At the tip of a washing drone's lance, water passes from a thin pipe into a screwed-on nozzle. Please design the fitting between them, 100 a year.

Distances run along the jet from the bend in the pipe. The pipe is 316 stainless, 8 mm outside with a 0.5 mm wall, and ends at 52 mm. The nozzle has a G1/4 female thread (ISO 228), 12 mm deep, and its face stands at 102 mm. A 2 mm bonded sealing washer, 20.6 mm across, lies between that face and your part. From 57 to 101 mm a tube of 22 mm bore surrounds you. Behind it, between 32 and 57 mm, a plastic coupling in two halves, at least 35 mm across, closes round your part and must hold it.

Pressure reaches 80 bar. The nozzle recoils with 25 N, and it's changed with a spanner, whose torque must not twist the pipe.

Water, brazing and a thread that is often undone all point to 316, the same steel as the pipe. I turn it from hexagon bar, so the hexagon comes with the stock.

That hexagon, 22 mm across flats and 5 mm long, sits at 48 mm, inside the plastic coupling. It takes the spanner's torque and the recoil there, and the pipe feels neither. Its corners are too wide for the 22 mm tube, so it stays behind the tube's start.

The pipe enters an 8.1 mm socket 16 mm deep and is silver-brazed. The long lap keeps the joint lightly stressed.

At the front, a 21.5 mm flange backs the whole washer and still passes the tube. Its face lies at 100 mm, which leaves the washer its 2 mm. The G1/4 thread has a relief of 11.2 mm behind it. At 80 bar the washer's bore passes about 1.2 kN to that neck, only 17 MPa over its 70 mm². The waterway is 6 mm.

CAD program (CadQuery, mm):

```python
"""Outlet. Brazed to the liner; its G1/4 male end (ISO 228) takes the nozzle."""

import math

import cadquery as cq

LINER_D = 8
LINER_OUT = 52
NOZZLE_X = 102
OUTLET_X, OUTLET_D, OUTLET_HEAD, OUTLET_THREAD = 36, 12, (21.5, 3), 12
HEXAGON_X, HEXAGON_AF, HEXAGON_T = 48, 22, 5  # on the outlet; takes the jet's recoil and the nozzle's tightening torque
G14 = 13.16
SEAL_T = 2
HOSE_BORE = 6


def turned(profile):
    """Revolves (radius, height) points about the z axis."""
    return cq.Workplane("XZ").polyline(profile).close().revolve(360, (0, 0, 0), (0, 1, 0))


def drilled(d, depth, z):
    """A blind hole, upwards from z, that ends in a 118 degree point."""
    return turned([(0, z), (d / 2, z), (d / 2, z + depth), (0, z + depth + 0.3 * d)])


OUTLET_FACE = NOZZLE_X - SEAL_T
OUTLET_END = OUTLET_FACE + OUTLET_THREAD
OUTLET_RELIEF = (11.2, 2.5)

(head, head_t), (relief, relief_t) = OUTLET_HEAD, OUTLET_RELIEF
hexagon = (
    cq.Workplane("XY", origin=(0, 0, HEXAGON_X))
    .polygon(6, HEXAGON_AF / math.cos(math.radians(30)))
    .circle(OUTLET_D / 2 - 1)
    .extrude(HEXAGON_T)
)
body = turned([
    (HOSE_BORE / 2, OUTLET_X), (OUTLET_D / 2, OUTLET_X), (OUTLET_D / 2, OUTLET_FACE - head_t),
    (head / 2, OUTLET_FACE - head_t), (head / 2, OUTLET_FACE), (relief / 2, OUTLET_FACE),
    (relief / 2, OUTLET_FACE + relief_t), (G14 / 2, OUTLET_FACE + relief_t),
    (G14 / 2, OUTLET_END - 1), (G14 / 2 - 1, OUTLET_END), (HOSE_BORE / 2, OUTLET_END),
])
outlet = body.union(hexagon).cut(drilled(LINER_D + 0.1, LINER_OUT - OUTLET_X, OUTLET_X))

result = outlet
```
